- Guides a 45 mm bundle of welding cables and hoses up to the back of a wire feeder on a robot's elbow.
- It stands on the underside of a steel strip, 50 mm wide and 6 mm thick, square to it. A triangular steel web, 31 × 76 mm, props it along its first 76 mm.
- From there it must lead the bundle round by about 75°, toward the strip's root. The bundle's centre line may not bend tighter than 110 mm.
- The bundle is tied on at two places and must not chafe.
- Load: about 1 m of bundle, swung with the arm; allow 100 N at the free end.
- Spatter, constant motion. One per robot, 1,500 a year.

A round tube has no edges along its length to chafe the bundle, and ties grip it anywhere. Its free end does have one: merely cut square, it would have a sharp rim where the swinging bundle leaves the tube. The outer edge there is therefore rounded to a radius of 1.5 mm before painting. I use 35 × 2 mm tube in S235, which bends cold and welds to the steel strip and web.

The bundle lies against the tube's side, a little toward the outside of the bend: its centre is 40 mm from the tube's, but only 13 mm further out. A bend of 110 mm radius therefore leads it round at about 123 mm, above the 110 allowed. It is also just over three tube diameters, easy for a mandrel bender. The bend is 76°.

The first straight is 82 mm, so the 76 mm web sits on straight tube. The second is 70 mm and gives the outer tie a straight seat.

The free end is about 255 mm from the root. There 100 N makes 25.5 N m, and a section modulus of 1,620 mm³ gives 16 MPa, so the tube will outlast the cables even with constant swinging. It is painted after welding.

CAD program (OpenSCAD, mm):

```openscad
// Hose horn. Its root stands on the strip's underside at x = 0; -X leads away from the strip, and -Z toward the strip's root.

$fn = 240;

horn_d = 35;
horn_wall = 2;
horn_feeds = [82, 70];
horn_bend = 76;
horn_r = 110;
horn_edge = 1.5;  // rounds the free end's outer edge, where the bundle leaves the tube

eps = 0.01;

// The bend's centre, with the bend in the XY plane and its start on +X
module at_bend() {
    translate([-horn_feeds[0], 0, -horn_r])
        rotate([90, 0, 0])
            rotate(90)
                children();
}

// The end of the bend, with +Z toward the free end
module at_free_leg() {
    at_bend()
        rotate(horn_bend)
            translate([horn_r, 0, 0])
                rotate([-90, 0, 0])
                    children();
}

// The root's leg and the bend; the leg starts at x = start
module root_and_bend(r, start = 0) {
    translate([start, 0, 0])
        rotate([0, -90, 0])
            cylinder(r = r, h = horn_feeds[0] + start + eps);
    at_bend()
        rotate_extrude(angle = horn_bend)
            translate([horn_r, 0])
                circle(r = r);
}

module free_leg(r, length, edge) {
    rotate_extrude()
        polygon(concat(
            [[0, -eps], [r, -eps]],
            [for (a = [0 : 5 : 90])
                [r - edge + edge * cos(a), length - edge + edge * sin(a)]],
            [[0, length]]
        ));
}

module horn() {
    difference() {
        union() {
            root_and_bend(horn_d / 2);
            at_free_leg()
                free_leg(horn_d / 2, horn_feeds[1], horn_edge);
        }
        union() {
            root_and_bend(horn_d / 2 - horn_wall, eps);
            at_free_leg()
                translate([0, 0, -eps])
                    cylinder(r = horn_d / 2 - horn_wall, h = horn_feeds[1] + 2 * eps);
        }
    }
}

horn();
```
